This is the outer shell of a hoist's operating lever. A lower pressing closes its head from below. Take the drive axis as origin, the lever pointing along -y, and heights from the underside of that lower pressing.

- The shell turns on a 50 mm round boss at the origin. Around the boss, gear teeth of 66 mm diameter lie between 3 and 13 mm.
- An 8 mm selector shaft passes through at (0, -51). Its pawl sweeps a radius of 29.5 mm up to 14.2 mm, and a 13 mm hub reaches 19.4 mm.
- M5 standoffs, 7.1 mm across, join the shells at (±44, 0) and (0, -119). The first two are fixed below and end at 16 mm; the third is pressed into yours.
- The handwheel begins at 21.5 mm.
- A rubber grip is pushed over the narrow end, from 192 mm off the axis outward, and covers its edges.

A hand pulls with up to 250 N, 239 mm from the axis, in the plane of swing; the lever may reach 320 mm. Outdoor use, rough handling. 20,000 a year.

The shell has to house a gear and a pawl at one end and be a stiff handle at the other. A deep tray does both: 1.52 mm DC01, 18 mm high, wide at the head and narrowing to 37 mm for the hand. It ends 282 mm from the axis.

The roof lies in the plane of swing, and the side walls are its flanges. Where the narrow part begins the hand bends it with 250 x 73 mm = 18 Nm, about 15 MPa.

The roof rests on two standoffs and holds the third. Around the gear it rises by 3 mm to a 50.4 mm hole, just under the handwheel. At the selector a 4 mm boss makes room for the pawl's hub and carries an 8.2 mm hole. A bead runs along each shoulder of the head.

At this volume it is blanked, drawn in two steps and powder coated. The inside edge radius is two thicknesses so the sheet doesn't tear, and the holes are pierced after drawing so they stay in place.

CAD program (FreeCAD, mm):

```python
"""Outer shell of the lever. z = 0 is its open lower edge, 0.48 mm below the underside of the lower pressing."""

import math

import FreeCAD as App
import Part
from FreeCAD import Vector

SHEET = 1.52  # thickness of the shell
PLAY = 0.2  # of a pin in a punched hole, or between faces


def symmetric(half):
    """Corners (x, y, radius) of a right half, completed by the left half."""
    return half + [(-x, y, r) for x, y, r in reversed(half) if x]


BRAKE_D = 50
SCREW_HOLE = 5.5
LEVER_H = 18
LEVER_EDGE = 4.5
LEVER_W = 37
LEVER = symmetric([(0, 62, 45), (64, 1, 14), (35.5, -34, 30), (32.5, -124, 80), (LEVER_W / 2, -166, 80), (LEVER_W / 2, -282, 8)])
BEAD_R, BEAD = 3.8, [(52.5, -6, 0), (45.5, -14.5, 1.3), (36.8, -25, 2.4), (31.2, -42, 2.5), (30.2, -65, 2.3), (29.2, -95, 1.4), (27.5, -122, 0)]
EARS = [(-44, 0), (44, 0)]
TAIL_SCREW = (0, -119)
POST_D = 7.1
GEAR_BOSS = (29, 3)
SELECTOR_BOSS = (8, 4)
SELECTOR = (0, -51)
SELECTOR_D = 8


def outline(corners):
    """A closed wire from corners (x, y, radius)."""
    points = [Vector(x, y, 0) for x, y, _ in corners]
    arcs = []
    for i, (_, _, r) in enumerate(corners):
        corner = points[i]
        before = (points[i - 1] - corner).normalize()
        after = (points[(i + 1) % len(points)] - corner).normalize()
        middle = (before + after).normalize()
        half_angle = before.getAngle(after) / 2
        reach = r / math.tan(half_angle)
        depth = r / math.sin(half_angle) - r
        arcs.append((corner + before * reach, corner + middle * depth, corner + after * reach))
    edges = []
    for arc, following in zip(arcs, arcs[1:] + arcs[:1]):
        edges.append(Part.Arc(*arc).toShape())
        edges.append(Part.LineSegment(arc[2], following[0]).toShape())
    return Part.Wire(edges)


def lever_form(inset):
    face = Part.Face(outline(LEVER))
    if inset:
        face = face.makeOffset2D(-inset)
    form = face.extrude(Vector(0, 0, LEVER_H - inset))
    top = max(form.Faces, key=lambda f: f.CenterOfMass.z)
    form = form.makeFillet(LEVER_EDGE - inset, top.Edges)
    for place, (radius, height) in (((0, 0), GEAR_BOSS), (SELECTOR, SELECTOR_BOSS)):
        form = form.fuse(
            Part.makeCone(
                radius + height - 0.4 * inset,
                radius - 0.4 * inset,
                height,
                Vector(*place, LEVER_H - inset),
                Vector(0, 0, 1),
            )
        )
    for side in (1, -1):
        curve = Part.BSplineCurve()
        curve.interpolate([Vector(side * x, y, LEVER_H - LEVER_EDGE + rise) for x, y, rise in BEAD])
        bead = curve.toShape()
        start, along = bead.valueAt(bead.FirstParameter), bead.tangentAt(bead.FirstParameter)
        down = along.cross(along.cross(Vector(0, 0, 1)))
        circle = Part.makeCircle(BEAD_R - inset)
        circle.Placement = App.Placement(start, App.Rotation(down, along.cross(down), along, "ZXY"))
        form = form.fuse(Part.Wire(bead).makePipeShell([Part.Wire(circle)], True, False))
    return form


LEVER_HOLES = [([(0, 0)], BRAKE_D + 2 * PLAY), ([SELECTOR], SELECTOR_D + PLAY), (EARS, SCREW_HOLE), ([TAIL_SCREW], POST_D)]

lever = lever_form(0).cut(lever_form(SHEET))
for places, d in LEVER_HOLES:
    for x, y in places:
        lever = lever.cut(Part.makeCylinder(d / 2, 4 * LEVER_H, Vector(x, y, -2 * LEVER_H)))

result = lever
Part.show(result)
```
